Behind the hood of a pool robot, two shells close the tail round the filter's lid. This is the left one. The lid latches on it, and the owner must get fingers under the lid's rear edge.

Datum: x left from the middle, y tailward from midway between the axles; z up, axles at 83 and 185 mm apart.

- Hood ends at y = 5.7; the other shell meets this one at x = 0; the chassis's edge is at z = 156.
- Chassis post at (45, 144), with a socket in its top, open to the left, and a 4 mm hole from below. The socket's floor is at z = 163, its rim at z = 166.5.
- Fender top at z = 175, with screw slots at (153, 24) and (153, 60).
- Track: from x = 153 outward, 85 mm round the axles.
- Lid: 265 mm wide over both sides, rear edge at y = 141. Its spring catch at y = 60 has a barb that reaches x = 123.3 and hooks under an edge at z = 211. The owner's pull on the lid acts there.
- Fitted from the left, after the lid.
- Sun and pool water. 100,000 a year.

Because the lid is already in place, this shell has to slide in from the side. The boss for the chassis post therefore enters the socket's open side, and a screw from below then holds it. Two more bosses are screwed through the fender's slots.

It is moulded in ABS with 3 mm walls and painted against the sun. A gap of 0.6 mm at the hood and at the other shell takes up the scatter of three large mouldings.

The catch hooks under a keeper, a plate 2 mm thick and 22 mm long that hangs from the shell's ledge. The barb overlaps it by 1 mm. A strip above it, 6 mm wide but only 1.4 mm thick, joins it to the ledge.

At the tail, half of a 60 mm wide dish is sunk into the wall down to z = 181. It lets fingers reach the lid's edge. The shape needs no slides.

The model, in CadQuery:

```python
"""Left shoulder."""

from math import dist, radians, tan
import cadquery as cq

DRAFT, FINE_DRAFT = 1, 0.6
PILOT = {2.9: 2.3, 3.5: 2.8, 4.2: 3.4}
BOSS = {2.9: 6.0, 3.5: 7.0, 4.2: 8.4}
WHEELBASE, AXLE_Z = 185, 83
SKIN, HOOD_WALL, LEDGE, HEM_Z, ARCH_R, SEAM_Y, SEAM_GAP = 2.2, 3, 1.8, 156, 86.5, 6, 0.6
WAIST = [(0, -159), (55, -158), (100, -155), (128, -149), (146, -135), (156, -108), (161.5, -55), (163, 0), (162, 55), (158.5, 105), (151, 136), (132, 154), (90, 161), (0, 163)]
CREASE = [162, 162, 162, 162.5, 164.5, 172, 183, 186.5, 180.5, 171, 162, 161, 161, 161]  # heights at which the walls start to lean in
FLANKS = {
    210: [(0, -136), (41.5, -135.5), (76, -132.5), (99.5, -127), (121.5, -116), (138.5, -96), (150, -52.5), (153.5, 0), (149, 52.5), (138, 95.5), (121, 119.5), (97.5, 130.5), (58.5, 135.5), (0, 137)],
    246: [(0, -115), (30, -114.5), (55.5, -112), (76, -108), (99.5, -98.5), (119, -82), (131, -48.5), (135, 0), (129.5, 49), (115.5, 85), (95, 105), (69, 112), (36, 114), (0, 115)],
}
TOP = [(0, -143), (45, -141.5), (83, -136), (103, -127.5), (118, -113), (127.5, -90), (132, -50), (132.5, 0), (130, 50), (125, 90), (117, 116), (103, 131), (65, 139), (0, 141)]
CROWN = (2, 240.5, 235)
PANEL_END = 4.6
HINGE_Y = 15
DISH_WIDE, DISH_Y, DISH_Z = 60, 133.6, 181
CATCH_X, CATCH_Y, CATCH_Z = 122, 60, 211
SHELL_SCREW_X = 153
SHOULDER_SCREWS = (24, 60)
TAIL_POST = (45, 144, 163)
POST_SOCKET = 3.5
FENDER_R = 89.5
FENDER = 2.5


def slope(angle):
    return tan(radians(angle))


def rectangle(w, h, r, z, x=0, y=0):
    sketch = cq.Sketch().rect(w, h)
    if r > 0:
        sketch = sketch.vertices().fillet(r)
    return sketch.moved(cq.Location((x, y, z)))


def slab(x0, x1, y0, y1, z0, z1):
    return cq.Workplane("XY", origin=(x0, y0, z0)).box(x1 - x0, y1 - y0, z1 - z0, centered=False)


def pin(d, tip, root, x=0, y=0, draft=FINE_DRAFT):
    """A round boss or hole along z: d across at its tip, and wider toward its root."""
    long = abs(root - tip)
    cone = cq.Solid.makeCone(d / 2, d / 2 + long * slope(draft), long, cq.Vector(x, y, tip), cq.Vector(0, 0, root - tip))
    return cq.Workplane(obj=cone)


def pilot(size, floor, mouth, x=0, y=0):
    """The cored hole for a screw of that size, along z; it has its true size 5 from the mouth."""
    return pin(PILOT[size] - 2 * (abs(mouth - floor) - 5) * slope(FINE_DRAFT), floor, mouth, x, y)


def pad(w, h, tip, root, x=0, y=0, r=0, draft=DRAFT):
    """A rib, lug or pocket along z: w by h at its tip, and wider toward its root."""
    more = abs(root - tip) * slope(draft)
    return (
        cq.Workplane("XY")
        .placeSketch(
            rectangle(w, h, r, tip, x, y),
            rectangle(w + 2 * more, h + 2 * more, r and r + more, root, x, y),
        )
        .loft(ruled=True)
    )


def outline(half, heights, inset=0, spaced_as=None):
    """The smooth closed curve through a half plan and its mirror image, each point at its own height."""
    spaced = spaced_as or half
    steps = [dist(a, b) for a, b in zip(spaced, spaced[1:])]
    run = [0.0]
    for step in steps:
        run.append(run[-1] + step)

    def tangents(points):
        ends = [cq.Vector(points[1].x / steps[0], 0, 0), cq.Vector(-points[-2].x / steps[-1], 0, 0)]
        curve = cq.Edge.makeSpline(points, tangents=ends, parameters=run, scale=False)._geomAdaptor()
        return [cq.Vector(curve.DN(u, 1)) for u in run]

    points = [cq.Vector(x, y, z) for (x, y), z in zip(half, heights)]
    points = [p + cq.Vector(0, 0, 1).cross(way).normalized() * inset for p, way in zip(points, tangents(points))]
    ways = tangents(points)
    spans = [
        [points[k], points[k] + ways[k] * (step / 3), points[k + 1] - ways[k + 1] * (step / 3), points[k + 1]]
        for k, step in enumerate(steps)
    ]
    spans += [[cq.Vector(-p.x, p.y, p.z) for p in reversed(span)] for span in reversed(spans)]
    return cq.Wire.assembleEdges([cq.Edge.makeBezier(span) for span in spans])


def upright(half, inset, z0=140, z1=260):
    """A half plan raised into a solid."""
    return cq.Workplane("XY").add(outline(half, [z0] * len(half), inset)).toPending().extrude(z1 - z0)


def crown(depth=0):
    """All that lies under the top surface, lowered by depth."""
    y, z, r = CROWN
    return cq.Workplane("YZ", origin=(-250, y, z - r)).circle(r - depth).extrude(500)


def stadium(r, x0, x1):
    """The outline round both axles, of radius r."""
    return cq.Workplane("YZ", origin=(x0, 0, AXLE_Z)).slot2D(WHEELBASE + 2 * r, 2 * r).extrude(x1 - x0)


def shell_body(depth=0):
    """The leaning walls of hood and shoulders, shrunk by depth, with the upright facet along their hem."""
    hem = outline(WAIST, [140] * len(WAIST), depth - 0.8)
    crease = outline(WAIST, [z - 0.2 * depth for z in CREASE], depth)
    flanks = [outline(half, [z] * len(half), 1.1 * depth, WAIST) for z, half in FLANKS.items()]
    facet = cq.Solid.makeLoft([hem, crease], True)
    lean = cq.Solid.makeLoft([crease, *flanks])
    walls = [face for face in facet.Faces() + lean.Faces() if face.geomType() != "PLANE"]
    skin = cq.Shell.makeShell([cq.Face.makeFromWires(hem), *walls, cq.Face.makeFromWires(flanks[-1])])
    return cq.Workplane(obj=cq.Solid.makeSolid(skin).fix())


def under_hem():
    """All that lies below the shell's hem, which arches over the tracks."""
    return slab(-250, 250, -250, 250, 100, HEM_Z).union(stadium(ARCH_R, -250, 250))


def shell():
    """Hood and shoulders before they are parted: walls, rim, and the ledge for panel and lid."""
    room = shell_body(HOOD_WALL).intersect(crown(SKIN + 0.1 + LEDGE))
    rebate = upright(TOP, -0.4).cut(crown(SKIN + 0.1))
    return (
        shell_body()
        .intersect(crown())
        .cut(room)
        .cut(rebate)
        .cut(upright(TOP, 5, z0=175))
        .cut(under_hem())
        .cut(slab(-133.2, 133.2, PANEL_END - 1, HINGE_Y + 2, 232.5, 250))  # the lid's front edge swings down here
    )


def hem_boss(y):
    """A boss on the left wall, for a screw from under the chassis's fender."""
    foot = AXLE_Z + FENDER_R + FENDER
    hole = pilot(3.5, 210, foot, SHELL_SCREW_X, y).intersect(shell_body(HOOD_WALL + 0.3))
    return (
        pin(BOSS[3.5] - 0.4, foot, 225, SHELL_SCREW_X, y)
        .union(pad(14, 1.6, foot + 1, 225, SHELL_SCREW_X + 7, y, draft=FINE_DRAFT))
        .intersect(shell_body(HOOD_WALL / 2))
        .cut(hole)
    )


def post_boss(post, ways, skin):
    """A boss that stands in the socket of a chassis post on the left, with ribs these ways; its hole leaves this skin."""
    x, y, foot = post
    hole = pilot(3.5, foot + 32, foot, x, y).intersect(shell_body(HOOD_WALL - 0.6).intersect(crown(skin)))
    boss = pin(BOSS[3.5], foot, foot + 35, x, y)
    for way in ways:
        rib = pad(24, 1.5, foot + POST_SOCKET + 1, foot + 35, 12, draft=FINE_DRAFT)
        boss = boss.union(rib.rotate((0, 0, 0), (0, 0, 1), way).translate((x, y, 0)))
    return boss.intersect(shell_body(HOOD_WALL / 2).intersect(crown(SKIN + 0.3))).cut(hole)


def finger_dish(grow=0):
    """The hollow in the tail from which the fingers lift the lid's edge."""
    return pad(DISH_WIDE + 2 * grow, 40 + 2 * grow, DISH_Z - grow, 215, 0, DISH_Y + 20, 5 + grow, 2)


# the lid's catch snaps under it
keeper = (
    pad(2, 22, CATCH_Z, 245, CATCH_X + 1.3, CATCH_Y, draft=FINE_DRAFT)
    .union(pad(6, 23, 226, 245, CATCH_X + 3.4, CATCH_Y).cut(crown(SKIN + 0.1 + LEDGE - 0.2)))
    .intersect(crown(SKIN + 0.3))
)

shoulder = (
    shell()
    .union(finger_dish(2).intersect(shell_body(HOOD_WALL / 2)).intersect(crown(SKIN + 0.3)))
    .cut(finger_dish())
    .intersect(slab(SEAM_GAP / 2, 200, SEAM_Y + SEAM_GAP / 2, 200, 140, 260))  # the two meet at the tail
    .union(keeper)
    .union(post_boss(TAIL_POST, (90,), SKIN + 0.4))
)
for y in SHOULDER_SCREWS:
    shoulder = shoulder.union(hem_boss(y))

result = shoulder
```
